An M3 screw holds a plastic gripper mount to a machine plate, and the plastic can't bear the clamping force. Design the piece that carries it from nut to plate.

The distance from the plate's face to the nut's seat is 11.3 mm. The screw is tightened to 1.3 N·m, about 2,170 N. The nut is a standard M3, 5.5 mm across flats.

The screw's axis lies 7.5 mm from the centre of a round spring well of 4.92 mm radius, and at least 0.4 mm of plastic must remain between that well and the hole for your piece. Within 1.5 mm of the plate there is room for 7 mm across. The hole will be drilled to suit you. The piece must stay in the plastic when the screw is out. Copper alloys are forbidden. Two go into each gripper, so 10,000 a year.

The well sets the outside: 2 × (7.5 − 4.92 − 0.4) = 4.36 mm at most for the hole. I make the sleeve 4.30 mm, for a press fit in a 4.25 mm hole. The bore is 3.4 mm, the normal clearance for M3.

That leaves 5.4 mm² of wall, and 2,170 N puts 400 MPa in it. The nut's end has 0.1 mm chamfers inside and out, so its face is only 3.0 mm² and sees 720 MPa. Mild steel would yield there, so I take tempered 42CrMo4 bar, turned and zinc plated. Whether the nut is marked needs a test.

At the plate the sleeve widens to a foot 5.7 mm across and 1 mm thick, which spreads the force over 16 mm². The foot also stops the sleeve at depth when it is pressed in. At 11.3 mm long, it takes the full clamping force.

The model, in build123d:

```python
"""Sleeve. Takes the mounting screw's clamping force off the plastic, and spreads it on the machine with its foot."""

from build123d import *

FLANGE_T = 14.3
NUT_DEPTH = 3
SEAT_D, SLEEVE_BORE = 4.25, 3.4
SLEEVE_L = FLANGE_T - NUT_DEPTH
SLEEVE_D = SEAT_D + 0.05
FOOT_D = 5.7
FOOT_H = 1
EDGE = 0.1
ON_FLOOR = (Align.CENTER, Align.CENTER, Align.MIN)

with BuildPart() as sleeve:
    Cylinder(SLEEVE_D / 2, SLEEVE_L, align=ON_FLOOR)
    Cylinder(FOOT_D / 2, FOOT_H, align=ON_FLOOR)
    Hole(SLEEVE_BORE / 2)
    chamfer(sleeve.faces().sort_by(Axis.Z)[-1].edges(), EDGE)

result = sleeve.part
```
